At a robot's elbow, two cable bundles must be held clear of the moving castings. This part carries their clips from the end of a steel stop dog. The datum is the dog's axis, on its flat end face; x is forward and z up.
- Dog: 60 mm diameter, with an M12 thread in its middle.
- Clip for the 38 mm welding bundle: M6 screw at x = 3, z = -61 mm; the cable rises 15° from forward.
- Clip for the 20 mm motor bundle: M6 screw at x = -45, z = 22 mm; the cable rises 30°.
- Both clips are 20 mm wide and lie on the side away from the dog.
- Allow a pull of 200 N at each clip, in any direction.
- Weld spatter and constant movement.
- Make 1,000 a year; it must come off without disturbing the dog.

Both clips can lie in one plane parallel to the dog's end, so a flat plate does the job and no bend is needed. It is laser-cut from S235, tapped, tumbled and powder coated. The M6 threads are plugged for coating, and both faces are masked round the M12 hole: 60 mm across on the dog's side and 20 mm under the screw's head. Powder there would creep and slacken the screw. The tumbled edges won't cut a cable sleeve.

The plate is 6 mm thick, which gives the M6 clip screws a full diameter of thread without nuts behind. Its outline narrows towards the lower clip. At the dog's edge it is still about 62 mm wide, and a 200 N pull 31 mm further out gives 200 × 31 / 370 = 17 MPa.

One 13.5 mm hole takes an M12 screw into the dog, so the plate comes off alone. The price is that only friction under that screw stops the plate from turning. The screw must be tightened properly, and the plate lined up by its cables.

CAD program (OpenSCAD, mm):

```openscad
/*
Outrigger.

x is forward and z up, as in the brief, but the origin lies on the elbow's axis.
The dog's axis is at x = 247, z = 86, and its end face at y = -349; the clips lie on the face at y = -355.
*/

$fn = 96;

CLEAR_M12 = 13.5;
CLIP_M = 6;

DOG_AT = [247, 86];
OUTRIGGER_FACE = -355;
OUTRIGGER_T = 6;
OUTRIGGER = [[238, 12, 8], [264, 12, 8], [282, 86, 40], [266, 120, 20], [190, 120, 8], [190, 96, 8]];  // x, z, corner radius
OUTRIGGER_CLIPS = [[250, 25], [202, 108]];  // weld, motor

ARC_STEPS = 16;

function xy(c) = [c[0], c[1]];
function unit(v) = v / norm(v);

// The arc that rounds a convex corner of a counterclockwise outline.
function corner_arc(before, here, after, radius) =
    let (
        back = unit(before - here),
        on = unit(after - here),
        half = acos(back * on) / 2,
        centre = here + unit(back + on) * radius / sin(half),
        first = atan2(-back[1], -back[0]) - 90,
        turn = 180 - 2 * half
    )
    [for (i = [0 : ARC_STEPS])
        let (a = first + turn * i / ARC_STEPS)
        centre + radius * [cos(a), sin(a)]];

// The outline: arcs and lines.
module outline(corners) {
    n = len(corners);
    polygon([
        for (k = [0 : n - 1])
            each corner_arc(
                xy(corners[(k + n - 1) % n]),
                xy(corners[k]),
                xy(corners[(k + 1) % n]),
                corners[k][2]
            )
    ]);
}

module outrigger() {
    translate([0, OUTRIGGER_FACE + OUTRIGGER_T, 0])
        rotate([90, 0, 0])
            linear_extrude(height = OUTRIGGER_T)
                difference() {
                    outline(OUTRIGGER);
                    translate(DOG_AT)
                        circle(d = CLEAR_M12);
                    for (clip = OUTRIGGER_CLIPS)
                        translate(clip)
                            circle(d = CLIP_M);
                }
}

outrigger();
```
